- Covers the control board of a small radio-controlled car and carries the upper ends of both rear struts.
- Datum: x from the car's middle, y forward from the battery bay's middle, z up from the ground.
- Sits on the chassis rim at z 34, whose sides lie between x ±34.8 and ±36.3. Bosses for 2.3 mm tapping screws at (±27.5, -34.5) and (±24.7, 40.7).
- Strut balls, 5.6 long, centred at (±21.5, -43, 75.7), each on a 2.3 x 12 screw along x. Up to 31 N on one ball in a landing.
- Board, plugs and wires reach z 56.
- Wires leave at the rear within x ±2 and at the front within x ±18, up to z 55. They are plugged before this part goes on.
- A 1 mm aerial wire rises at (-22.5, 3).
- Room: x ±38, nothing behind y -50, and z 62 ahead of y -36.
- Dry indoor and yard use; 50,000 a year.

The part is a cover and a strut tower at once, so I mould it in ABS as an open-bottomed box with 1.2 mm walls, drafted 2 degrees, its roof at z 58. A hollow tower, 26 wide, rises from the rear edge to z 80. From each side of it a 6.4 mm post reaches out to x 18.7, where the ball seats. The ball's middle is 8.8 mm from the tower's wall, so 31 N bends the post with 31 x 8.8 / 25.6 = 11 MPa, which ABS bears easily. The 1.2 mm wall at its root works harder and is to be tested; the tower's roof and rear wall meet the post there and stiffen it. Two slides in the mould form the posts.

The wires are already plugged when the deck goes on, so a hole would not do. Both openings run down to the rim: a narrow notch behind and a gate about 42 wide in front. The rear screws stand inside the box, so each gets a well from the roof down to a 1.5 mm floor. The front ones sit on low ears outside. A 2.5 mm hole passes the aerial.

The model, in FreeCAD:

```python
"""Deck."""

import FreeCAD as App
import Part
from FreeCAD import Vector
from math import hypot, radians, sqrt, tan

WALL, SKIN, DRAFT, PIN_DRAFT = 1.5, 1.2, 1.0, 0.6
PILOT = 1.8
CLEAR = 2.5
POCKET = 5.0
DC_MOTOR_FLATS = [15.1]  # thickness over the can's flats; none if it is round
AXLE_Z = 32.5
ARM_X = 13.5
ARM_Z = 23.5
RIM_Z = 34
DECK_SCREWS = [(27.5, -34.5), (24.7, 40.7)]
AERIAL_PAD = (-22.5, 3)
STEER_MODULE, STEER_TEETH, RACK_MODULE, RACK_PINION = 0.4, (10, 55), 0.5, 9  # 5.5:1 onto a pinion of R 2.25
STEER_SHIFT = 0.5
RACK_T = 2
RACK_BED = 3.1
STEER_GEAR_Z = AXLE_Z + RACK_T / 2 + RACK_BED + RACK_MODULE * (1.25 + RACK_PINION / 2 + STEER_SHIFT)
STEER_MOTOR_Z = STEER_GEAR_Z + STEER_MODULE * sum(STEER_TEETH) / 2
BOX_TOP = STEER_MOTOR_Z + DC_MOTOR_FLATS[0] / 2 + 0.05
ARM_BOSS_X = 25
TOWER_X = 13
STRUT_L = hypot(ARM_X + ARM_BOSS_X - TOWER_X, BOX_TOP - ARM_Z)
BALL_L = 5.6
BALL_SEAT = 6.4
REAR_LOW, REAR_HIGH_XY = (32.5, -71, 42.5), (21.5, -43)
REAR_HIGH = (*REAR_HIGH_XY, REAR_LOW[2] + sqrt(STRUT_L**2 - (REAR_LOW[0] - REAR_HIGH_XY[0]) ** 2 - (REAR_LOW[1] - REAR_HIGH_XY[1]) ** 2))
DECK, DECK_TOP, HUMP_X, HUMP_Y = [(26, -48), (36.2, -37), (36.2, 31.5), (32.5, 35.6)], 58, 13, (-48, -38)
DECK_GATE, DECK_NOTCH = [(21.5, RIM_Z - 1), (20.6, DECK_TOP - 2.5)], [(3.4, RIM_Z - 1), (2.5, DECK_TOP - 2.5)]

UP = Vector(0, 0, 1)


def both(*spots):
    """Each spot and its mirror image across the car."""
    return [(side * s[0], *s[1:]) for s in spots for side in (1, -1)]


def whole(half):
    return [*half, *[(-p[0], *p[1:]) for p in reversed(half)]]


def rect(x0, x1, y0, y1):
    return [(x0, y0), (x1, y0), (x1, y1), (x0, y1)]


def corners(points):
    """Each point of a counter-clockwise loop, with the directions into and out of it, and the next point."""
    points = [Vector(p[0], p[1], 0) for p in points]
    for i, b in enumerate(points):
        a, c = points[i - 1], points[(i + 1) % len(points)]
        yield b, (b - a).normalize(), (c - b).normalize(), c


def inset(points, distance):
    """The corners of a polygon, moved in by a distance from its sides."""
    moved = []
    for p, d1, d2, _ in corners(points):
        n1, n2 = d1.cross(UP), d2.cross(UP)
        q = p - (n1 + n2) * (distance / (1 + n1.dot(n2)))
        moved.append((q.x, q.y))
    return moved


def outline(centres, radius, z):
    """A wire with rounded corners about the centres."""
    edges = []
    for p, d1, d2, following in corners(centres):
        p, following = p + UP * z, following + UP * z
        n1, n2 = d1.cross(UP) * radius, d2.cross(UP) * radius
        middle = (d1 - d2).normalize() * radius
        edges.append(Part.Arc(p + n1, p + middle, p + n2).toShape())
        edges.append(Part.LineSegment(p + n2, following + n2).toShape())
    return Part.Wire(edges)


def pad(centres, radius, z0, z1, draft=DRAFT):
    """A solid from z0 to z1. The section is true at z0, and narrows by the draft on its way."""
    inward = abs(z1 - z0) * tan(radians(draft))
    return Part.makeLoft([outline(centres, radius, z0), outline(centres, radius - inward, z1)], True, True)


def post(spots, z0, z1, d, draft=PIN_DRAFT):
    """Round, d across at z0, narrowing toward z1."""
    h = z1 - z0
    if not draft:
        return [Part.makeCylinder(d / 2, h, Vector(x, y, z0)) for x, y in spots]
    return [Part.makeCone(d / 2, d / 2 - h * tan(radians(draft)), h, Vector(x, y, z0)) for x, y in spots]


def pilot(start, direction, length, d=PILOT):
    """A hole with a lead-in at its start. A screw's pilot tapers about its size."""
    lead = 0.3
    taper = length / 2 * tan(radians(0.55))
    return [
        Part.makeCone(d / 2 + 0.25, d / 2 + taper, lead, start, direction),
        Part.makeCone(d / 2 + taper, d / 2 - taper, length - lead, start + direction * lead, direction),
    ]


def opening(half, y0, y1):
    """A prism of a profile in (x, z), from y0 to y1."""
    points = [Vector(x, y0, z) for x, z in whole(half)]
    return Part.Face(Part.makePolygon(points + points[:1])).extrude(Vector(0, y1 - y0, 0))


ball_x, ball_y, ball_z = REAR_HIGH
seat, hump_top = ball_x - BALL_L / 2, ball_z + 4.2

deck = pad(inset(whole(DECK), 3), 3, RIM_Z, DECK_TOP, 2)
hump = rect(-HUMP_X, HUMP_X, HUMP_Y[0] + 1, HUMP_Y[1])
deck = deck.fuse(pad(inset(hump, 2), 2, DECK_TOP - 1, hump_top))  # rear strut tower
for x, y in both(DECK_SCREWS[1]):
    deck = deck.fuse(pad([(x, DECK[-1][1] - 1), (x, y)], 6.4 / 2, RIM_Z, RIM_Z + WALL))
deck = deck.fuse(Part.makeCylinder(BALL_SEAT / 2, 2 * seat, Vector(-seat, ball_y, ball_z), Vector(1, 0, 0)))
deck = deck.removeSplitter()

deck = deck.cut(pad(inset(whole(DECK), 3), 3 - SKIN, RIM_Z, DECK_TOP - SKIN, 2))
deck = deck.cut(pad(inset(hump, SKIN + 1), 1, DECK_TOP - SKIN - 0.01, hump_top - SKIN))

for boss in post(both(DECK_SCREWS[0]), RIM_Z, DECK_TOP - 0.5, POCKET + 2.2, -PIN_DRAFT):
    deck = deck.fuse(boss)
holes = post(both(DECK_SCREWS[0]), RIM_Z + WALL, DECK_TOP + 1, POCKET, -PIN_DRAFT)
holes += post(both(*DECK_SCREWS), RIM_Z - 1, RIM_Z + WALL + 0.1, CLEAR, 0)
for side in (1, -1):
    holes += pilot(Vector(side * seat, ball_y, ball_z), Vector(-side, 0, 0), seat - (HUMP_X - 3))
# open to the rim, so that the deck drops over plugged leads: the drive motor's behind; steering motor's, switch's and body's in front
holes.append(opening(DECK_NOTCH, DECK[0][1] - 0.2, DECK[0][1] + 3))
holes.append(opening(DECK_GATE, DECK[-1][1] + 0.2, DECK[-1][1] - 3))
holes += post([AERIAL_PAD], DECK_TOP - 2, DECK_TOP + 1, 2.5, 0)
for tool in holes:
    deck = deck.cut(tool)

result = deck.removeSplitter()
Part.show(result)
```
